At the front of a 170 kg tracked robot, a cross-piece takes knocks before the tracks do and gives a tow rope something to hold.

It spans two parallel steel side plates, each 5 mm thick, whose inner faces are 480 mm apart. Each plate has an 11 mm hole for an M10 x 20 screw put in from outside, both on one axis. The plate is rounded to 18 mm radius about that hole.

Requirements:
- Take 1.6 kN at mid-span, forwards or backwards. That is the most the tracks can push or pull before they slip.
- Let a rope pass round it anywhere without a sharp edge.
- Survive outdoors in wet disinfectant fog.
- Come off with ordinary tools from outside.
- 100 pieces a year.

Treated as a beam on two simple supports, the part sees 1,600 N x 480 mm / 4 = 192 N m at the middle. A solid round bar of 22 mm has a section modulus of 1,045 mm³, which gives 184 MPa. At this diameter S355 yields at about 345 MPa, so nearly half is in reserve.

Round bar has no edge to cut a rope, and being solid it takes its own threads. A tube would need a plug welded into each end. The bar is faced to 480 mm, so that the screws clamp the plates against its ends without bending them. Each end is tapped M10 for 22 mm. The screws reach 15 mm in, one and a half diameters, and cannot bottom. Powder coating covers the bar, with the clamped faces and threads masked.

The model, in CadQuery:

```python
"""Bumper."""

import math
import cadquery as cq

HULL_W = 480
PITCH = {3: 0.5, 4: 0.7, 5: 0.8, 6: 1, 8: 1.25, 10: 1.5}
BUMPER_D = 22
BUMPER_THREAD = 22


def tap_drill(d, pitch=None):
    return math.ceil((d - (pitch or PITCH[d])) * 10 - 0.01) / 10


def tapped(part, face, d, depth, pitch=None):
    """A blind thread, drilled four pitches deeper."""
    part = part.faces(face).workplane(origin=(0, 0, 0)).hole(d, depth)
    return (
        part.faces(face)
        .workplane(origin=(0, 0, 0))
        .hole(tap_drill(d, pitch), depth + 4 * (pitch or PITCH[d]))
    )


bar = cq.Workplane("XY").cylinder(HULL_W, BUMPER_D / 2)
for end in (">Z", "<Z"):
    bar = tapped(bar, end, 10, BUMPER_THREAD)

result = bar
```
